- Connects a push rod to a lift lever in a pallet truck. The rod is turned to level the forks, so this end has a left-hand thread.
- Datum: the pin's centre, with the rod's axis through it.
- Rod: M16 left-hand, its tip about 45 mm from the pin, locked by a thin nut.
- Pin: 20 mm, 56 long, with a 6 mm cross hole 21.85 mm from its middle for a 30 mm spring pin.
- Lever: 25.4 mm thick, rounded to 20 mm about the pin; bush flanges and play bring it to 31 mm. With the forks down its edge leans over the rod: 27 mm from the pin on the axis, 40 mm at 15 mm above it.
- Load: 34 kN, pushing.
- Room: 67 mm wide; 16.5 mm above the axis.
- 600 a year.

I mill it from sawn S355 flat bar, 57 × 30 mm. That fits the 67 mm passage and leaves 1.5 mm above. Both ears are reamed in one pass so the pin runs true.

The slot is 31 mm wide, leaving two 13 mm ears; the pin presses on them with 34,000/(2 × 13 × 20) = 65 MPa. It is 44 mm deep because the leaning lever reaches 40 mm at the clevis's upper face. The 8 mm corners still clear the lever's edges.

Behind the slot 31 mm of solid steel takes the left-hand M16 thread, about 29 mm of it engaged. That block also bends between the ears: 17,000 × 22 N mm over a section modulus of 14 × 31²/6 gives 167 MPa, well under yield.

The 6 mm hole crosses one ear at 21.85 mm. At 30 mm high, the clevis just covers the spring pin.

The part in CadQuery (millimetres):

```python
"""Left-hand clevis. The pin lies along z at the origin, the rod toward +x."""

import cadquery as cq

T13 = 12.7
PIN_D = 20
LUG_GAP = 31
CROSS_D = 6
CROSS_X = LUG_GAP / 2 + T13 / 2
CLEVIS_L, CLEVIS_W, CLEVIS_H, CLEVIS_SLOT, SLOT_R = 75, 57, 30, 44, 8

FRONT = "XZ"  # sketches seen from the front: x, z; its normal is -y
SIDE = "YZ"  # sketches seen from the right: y, z; its normal is +x

clevis = (
    cq.Workplane("XY")
    .moveTo(0, -CLEVIS_H / 2)
    .lineTo(CLEVIS_L, -CLEVIS_H / 2)
    .lineTo(CLEVIS_L, CLEVIS_H / 2)
    .lineTo(0, CLEVIS_H / 2)
    .threePointArc((-CLEVIS_H / 2, 0), (0, -CLEVIS_H / 2))
    .close()
    .moveTo(0, 0)
    .circle(PIN_D / 2)
    .extrude(CLEVIS_W / 2, both=True)
)
slot = (
    cq.Workplane(FRONT)
    .center((CLEVIS_SLOT - CLEVIS_L) / 2, 0)
    .rect(CLEVIS_SLOT + CLEVIS_L, LUG_GAP)
    .extrude(CLEVIS_H, both=True)
    .edges("|Y")
    .fillet(SLOT_R)
)
rod_hole = cq.Workplane(SIDE).circle(16 / 2).extrude(CLEVIS_L)
cross_hole = (
    cq.Workplane(FRONT)
    .center(0, CROSS_X)
    .circle(CROSS_D / 2)
    .extrude(CLEVIS_H, both=True)
)

result = clevis.cut(slot).cut(rod_hole).cut(cross_hole)
```
